- Links a small robot's foot to its ankle roll servo, which tilts ±30° over it.
- Datum: roll axis, along y, at the middle of the servo's height; y front, in mm.
- Foot: its floor lies 30 below the axis and has four M3 studs at x ±5, y ±15.
- Servo: from 10 on one side of the axis to 30 on the other, 20 thick. At the front its pivot runs in a flanged bearing, 8 across and 4 wide, whose flange rests on a face at y 27.5.
- At the rear a separate flat cheek carries the servo's horn. Its inner face lies at y −26, and two M2.5 screws come through it at x ±8, 10 above the foot's floor.
- Loads: 22 N of weight on one foot; 1.47 N m about the axis through the rear cheek.
- 400 a year, for left and right.

With the foot below, a bearing in front and a bolted cheek behind, the part becomes a bent bracket with one tall side and one low one. I cut it from 1.5 mm aluminium 5052, 28 mm wide.

The web lies on the foot with four 3.4 mm holes. At 30° of tilt the servo's far corner drops 30 × sin 30° + 10 × cos 30° = 23.7 mm below the axis, and the web's upper face is at 28.5, so it passes.

The front cheek rises to the axis and ends in a nose of 12 mm radius round the bearing. The seat is reamed to 8.02 mm, for a slip fit by hand, with a small lead-in outside. The rear flange stands only 15 mm above the floor, enough for two 4.2 mm holes for clinch nuts. At stall the rear cheek loads these with 1.47 / 0.016 = 92 N each, or 92 / (4.2 × 1.5) = 15 MPa on the sheet.

The part in FreeCAD (millimetres):

```python
"""Ankle fork. Lies web up here, upside down from its place on the foot, so z points down from the roll axis: a full cheek in front, and behind a low flange for the heel cheek."""

import math
import FreeCAD as App
import Part
from FreeCAD import Vector

T = 1.5
M2_CLEAR = 2.4
M3_CLEAR = 3.4
CLINCH_HOLE = 4.2
SERVO_NEAR = 10
SERVO_FAR = 30
SERVO_H = 40
HORN_TOP = 6
HORN_PCD = 14
BEARING_SEAT = 8.02  # reamed: the bearing slips in by hand, and its flange and the pivot screw keep it there
LEAD_IN = 0.3  # chamfer at the mouth of each seat and socket
FORK_IN = SERVO_H / 2 + HORN_TOP  # half the span between a fork's cheeks
FORK_OUT = FORK_IN + T
BLOCK_Y = (SERVO_NEAR - SERVO_FAR) / 2  # middle of the roll servo's height, seen from the ankle's pitch axis in front of it, where FOOT_STUD_Y starts
LEG_FORK_H, LEG_FORK_W, LEG_NOSE_R, LEG_FORK_STEP = 30, 28, 12, 10
STUD_X = 5
FOOT_STUD_Y = (-25, 5)
HEEL_X, HEEL_Z, HEEL_LAP = 8, 20, 15
Y = Vector(0, 1, 0)
Z = Vector(0, 0, 1)
HORN_HOLES = [(HORN_PCD / 2 * a, HORN_PCD / 2 * b) for a, b in ((1, 0), (0, 1), (-1, 0), (0, -1))]
FOOT_STUDS = [(a * STUD_X, y) for a in (1, -1) for y in FOOT_STUD_Y]


def holes(d, places, axis):
    """Cylinders through one sheet thickness, from places along axis."""
    return [Part.makeCylinder(d / 2, T, p, axis) for p in places]


def horn_pattern(y, centre=BEARING_SEAT):
    """Seat for the bearing or for the collar of a 25T disc horn, and that horn's four holes."""
    return holes(centre, [Vector(0, y, 0)], Y) + holes(M2_CLEAR, [Vector(a, y, b) for a, b in HORN_HOLES], Y)


def chamfer_seats(part):
    """Lead-in of the bearing seats, on the outside of the cheeks."""
    rims = [e for e in part.Edges
            if isinstance(e.Curve, Part.Circle)
            and math.isclose(2 * e.Curve.Radius, BEARING_SEAT, abs_tol=1e-5)
            and math.isclose(abs(e.Curve.Center.y), FORK_OUT, abs_tol=1e-5)]
    return part.makeChamfer(LEAD_IN, rims)


def cheek(top, width, nose, step):
    """A fork's cheek from z = top down round its pivot, parallel with a step at that height."""
    flare = width / 2 - nose
    corners = [(nose, 0), (nose, step), (width / 2, step + 2 * flare), (width / 2, top),
               (-width / 2, top), (-width / 2, step + 2 * flare), (-nose, step), (-nose, 0)]
    points = [Vector(x, FORK_IN, z) for x, z in corners]
    edges = [Part.LineSegment(a, b).toShape() for a, b in zip(points, points[1:])]
    edges.append(Part.Arc(points[-1], Vector(0, FORK_IN, -nose), points[0]).toShape())
    return Part.Face(Part.Wire(edges)).extrude(Y * T).cut(horn_pattern(FORK_IN))


web, rear = LEG_FORK_H - T, T - FORK_IN
heel_end = LEG_FORK_H - HEEL_LAP
bend_z = web - T  # height of the bends' axes
front_y, rear_y = FORK_IN - T, rear + T  # the bends' axes
k = math.sqrt(0.5)


def at(y, z):
    return Vector(-LEG_FORK_W / 2, y, z)


def line(a, b):
    return Part.LineSegment(at(*a), at(*b)).toShape()


def bend(y, side, r):
    """Quarter circle from the web to the leg on that side."""
    return Part.Arc(at(y, bend_z + r), at(y + side * r * k, bend_z + r * k), at(y + side * r, bend_z)).toShape()


# web, both bends and the heel flange, as one bent strip
section = Part.Wire([
    line((rear - T, heel_end), (rear - T, bend_z)),
    bend(rear_y, -1, 2 * T),
    line((rear_y, LEG_FORK_H), (front_y, LEG_FORK_H)),
    bend(front_y, 1, 2 * T),
    line((FORK_OUT, bend_z), (FORK_IN, bend_z)),
    bend(front_y, 1, T),
    line((front_y, web), (rear_y, web)),
    bend(rear_y, -1, T),
    line((rear, bend_z), (rear, heel_end)),
    line((rear, heel_end), (rear - T, heel_end)),
])
strip = Part.Face(section).extrude(Vector(LEG_FORK_W, 0, 0))

heel_corners = [e for e in strip.Edges
                if abs(e.CenterOfMass.z - heel_end) < 0.01
                and abs(abs(e.CenterOfMass.x) - LEG_FORK_W / 2) < 0.01]
strip = strip.makeFillet(2, heel_corners)
strip = strip.cut(holes(M3_CLEAR, [Vector(x, y - BLOCK_Y, web) for x, y in FOOT_STUDS], Z))
strip = strip.cut(holes(CLINCH_HOLE, [Vector(e * HEEL_X, rear - T, HEEL_Z) for e in (1, -1)], Y))

part = strip.fuse(cheek(bend_z, LEG_FORK_W, LEG_NOSE_R, LEG_FORK_STEP)).removeSplitter()
result = chamfer_seats(part)
Part.show(result)
```
